A drone's canopy is open under its flared tail. This part closes it and carries the motor stop button. Datum: aircraft centre, x rearward, z up from the floor plate's top face.

- Floor plate: ends at x = 172; has 4.5 mm holes at x = 159, y = ±32, reached by screws from below.
- Canopy rim, seen from the side: (176, 3.5) to (243, 85) to (336, 152).
- Canopy's inner half width along the rim: 98 mm at x = 176, 75 at x = 243, 50 at x = 319. Its rear wall's inside is at x = 323.
- Don't touch the canopy. Gaps up to 12 mm are allowed near the floor, as the bay is vented.
- Button: M12 body, on the centre line, facing down and rearward on the lower slope.
- A hand may strike the button with 100 N.
- Outdoor use; 100 a year.

The pan has to follow a rim with two changes of slope and stay stiff behind a button. One sheet of 5052 does this with two bends, cut by laser and painted, with no tooling.

A 22 mm tab lies on the floor plate. It has two 5.4 mm holes for M4 clinch nuts, so the screws go in from below. From there the sheet climbs along the rim to x = 319. It is 175 mm wide at the foot, which leaves about 10 mm open on each side there. Further back its edges run 1.5 mm inside the canopy and taper to 97 mm.

The button's 12.2 mm hole sits 45 % of the way up the first slope. A 100 N blow acts 58 mm from the line of the screws. On a 2 mm sheet, less its two holes, that gives a mean of 53 MPa across the full width, well under the alloy's yield of at least 160 MPa. But only the two nuts hold the tab, and half of the 5.8 N m gathers round each one's 7.9 mm rim: 6 × 2,900 / (π × 7.9 × 2²) = 175 MPa. So a full blow may yield the sheet a little beside the nuts, though it won't fold the pan, which takes 1.5 × 160 = 240 MPa. A 1.2 mm sheet would see nearly three times as much. One of 2.5 mm would see 175 × (2 / 2.5)² = 112 MPa and spring back, so TAIL_T must go from 2 to 2.5.

The model, in OpenSCAD:

```openscad
// Tail pan. x is as in the brief, but z = 0 lies 27 above the floor plate's top face, which is at FLOOR_Z.

$fn = 96;

PLATE_GAP = 54;
FLOOR_Z = -PLATE_GAP / 2;
SKIN = 2;
SKIN_DRAFT = 3;
RIM_Z = -23.5;
// the canopy's side corner, seen from above, and the slope of its sides
SIDE_X = 15;
SIDE_Y = 175;
SIDE_SLOPE = 0.5;
TAIL_X = 332;
TAIL_Y = 56;
WAIST_X = 150;
TAIL_LINE = [[176, RIM_Z], [243, 58], [336, 125]];
TAIL_T = 2;
PAN_BEND = 2;
PAN_TAB = 22;
PAN_GAP = 1.5;
PAN_SCREW = [159, 32];
PAN_TAIL_END = 319;
SWITCH_HOLE = 12.2;
SWITCH_ALONG = 0.45;
CLINCH_HOLE = 5.4;
BEND_STEPS = 24;

function heading(a, b) = atan2(b[1] - a[1], b[0] - a[0]);
function left(angle) = [-sin(angle), cos(angle)];

// The points of a bend at b, shifted to the left of the line by d.
function bend(a, b, c, radius, d) =
    let (
        h = heading(a, b),
        turn = heading(b, c) - h,
        s = sign(turn),
        centre = b - radius * tan(abs(turn) / 2) * [cos(h), sin(h)] + s * radius * left(h)
    )
    [for (i = [0 : BEND_STEPS]) centre - (s * radius - d) * left(h + turn * i / BEND_STEPS)];

// One face of a bent sheet, at d to the left of its middle.
function face_line(p, radius, d) =
    let (n = len(p) - 1)
    concat(
        [p[0] + d * left(heading(p[0], p[1]))],
        [for (i = [1 : n - 1]) each bend(p[i - 1], p[i], p[i + 1], radius, d)],
        [p[n] + d * left(heading(p[n - 1], p[n]))]
    );

// The section of a bent sheet whose middle runs through the points.
module bent(points, thick, radius) {
    upper = face_line(points, radius + thick / 2, thick / 2);
    lower = face_line(points, radius + thick / 2, -thick / 2);
    polygon(concat(lower, [for (i = [len(upper) - 1 : -1 : 0]) upper[i]]));
}

function side_y(x) = SIDE_Y - SIDE_SLOPE * (abs(x) - SIDE_X);

// All that lies beyond the inside of the drafted wall that stands on the rim from a to b, less the gap.
module outside_wall(a, b) {
    translate([a[0], a[1], RIM_Z])
        rotate([0, 0, heading(a, b)])
            rotate([SKIN_DRAFT, 0, 0])
                translate([-100, -SKIN - PAN_GAP, -100])
                    cube([400, 200, 300]);
}

// The middle of a pan's sheet: a tab on the bottom plate, then up along the canopy's rim to x = end.
function pan_line(line, end, thick) =
    let (
        a = line[0], b = line[1], c = line[2],
        z = FLOOR_Z + thick / 2,
        out = sign(a[0]),
        foot = a[0] + (z - a[1]) * (b[0] - a[0]) / (b[1] - a[1])
    )
    [
        [foot - out * PAN_TAB, z],
        [foot, z],
        b,
        [end, b[1] + (end - b[0]) * (c[1] - b[1]) / (c[0] - b[0])]
    ];

// A sheet that closes the canopy from below, cut to lie inside its walls.
module pan(line, thick) {
    difference() {
        rotate([90, 0, 0])
            linear_extrude(height = SIDE_Y, center = true)
                bent(line, thick, PAN_BEND);
        for (side = [0, 1])
            mirror([0, side, 0])
                outside_wall([WAIST_X, side_y(WAIST_X)], [TAIL_X, TAIL_Y]);
        for (side = [-1, 1])
            translate([PAN_SCREW[0], side * PAN_SCREW[1], FLOOR_Z])
                cylinder(d = CLINCH_HOLE, h = 3 * thick, center = true);
    }
}

TAIL_PAN = pan_line(TAIL_LINE, PAN_TAIL_END, TAIL_T);
SLOPE_FOOT = TAIL_PAN[1];
SLOPE_HEAD = TAIL_PAN[2];
SWITCH = SLOPE_FOOT + (SLOPE_HEAD - SLOPE_FOOT) * SWITCH_ALONG;

difference() {
    pan(TAIL_PAN, TAIL_T);
    translate([SWITCH[0], 0, SWITCH[1]])
        rotate([0, -heading(SLOPE_FOOT, SLOPE_HEAD), 0])
            cylinder(d = SWITCH_HOLE, h = 6, center = true);
}
```
